- Fixed journal for the near side of a robot's wrist. Two 3 mm motor leads pass through it and twist as the wrist turns ±120°.
- Datum: distance along the wrist axis from the arm's middle plane.
- Wrist side: a ball bearing, 30 x 42 x 7 mm, pressed into the wrist with its outer face at 30 mm. The drive on the other side locates the wrist endways, so this bearing must be free to float 0.5 mm.
- Forearm side: a 43 mm bore from 31.5 to 41 mm, with a flat seat at 41 and four M3 threads on a 45 x 20 mm rectangle.
- A rubber grommet for an 18 mm hole in a 2 mm wall protects the leads.
- Radial load up to 100 N.
- Indoors, under a cover; 400 a year.

Journal, spigot and flange must share one axis, or the bearing is strained. The hub is therefore turned from 6061 bar, with all three cut in one chucking, and drilled afterwards.

- **Journal:** 29.98 mm, so the bearing slides on by hand. A 33 mm shoulder stands 0.5 mm behind the bearing's face, which is the float asked for.
- **Spigot:** 42.96 mm in the 43 mm bore. It takes the radial load, and the screws only clamp.
- **Flange:** 56 mm across and 3 mm thick, with four 3.4 mm holes.
- **Bore:** 23 mm, which leaves a 3.5 mm wall under the bearing and ample room for two leads to twist. At the inner end it closes to an 18 mm hole in a 2 mm wall for the grommet. The outer mouth has a 2 mm chamfer, since the leads turn over it.

The model, in CadQuery:

```python
"""Wrist hub."""

import cadquery as cq

LEAD = 0.5
SLIP = 0.04
PUSH, FLOAT = 0.02, 0.5  # play of a dowel or bearing that is pushed in by hand; end float of a support bearing, since the reducer locates each axis
CLEAR = {3: 3.4}
FORE_GAP = 31.5
FORE_WEB = 41
WRIST_Y = 30
GEAR_14 = dict(od=56, body=43)
BEARING_30 = (30, 42, 7)
WRIST_HUB_T = 3
GROMMET_HOLE, GROMMET_T, WRIST_HUB_SCREWS = 18, 2, (45, 20)

# A hollow journal for a bearing whose outer face lies at WRIST_Y, with the gear's pilot and flange
d, _, b = BEARING_30
bore = 23 / 2
mouth = WRIST_Y - b
journal = (d - PUSH) / 2
shoulder = (d + 3) / 2
pilot = (GEAR_14["body"] - SLIP) / 2
flange = GEAR_14["od"] / 2
seat = FORE_GAP + 0.5
top = FORE_WEB + WRIST_HUB_T

profile = [
    (bore, mouth + GROMMET_T),
    (GROMMET_HOLE / 2, mouth + GROMMET_T),
    (GROMMET_HOLE / 2, mouth),
    (journal - LEAD, mouth),
    (journal, mouth + LEAD),
    (journal, WRIST_Y + FLOAT),
    (shoulder, WRIST_Y + FLOAT),
    (shoulder, seat),
    (pilot - LEAD, seat),
    (pilot, seat + LEAD),
    (pilot, FORE_WEB),
    (flange - 0.3, FORE_WEB),
    (flange, FORE_WEB + 0.3),
    (flange, top - LEAD),
    (flange - LEAD, top),
    (bore + 2, top),
    (bore, top - 2),
]

result = (
    cq.Workplane("XZ")
    .polyline(profile)
    .close()
    .revolve(360, (0, 0, 0), (0, 1, 0))
    # flange screws
    .faces(">Z")
    .workplane(origin=(0, 0, 0))
    .rect(*WRIST_HUB_SCREWS, forConstruction=True)
    .vertices()
    .hole(CLEAR[3], WRIST_HUB_T)
)
```
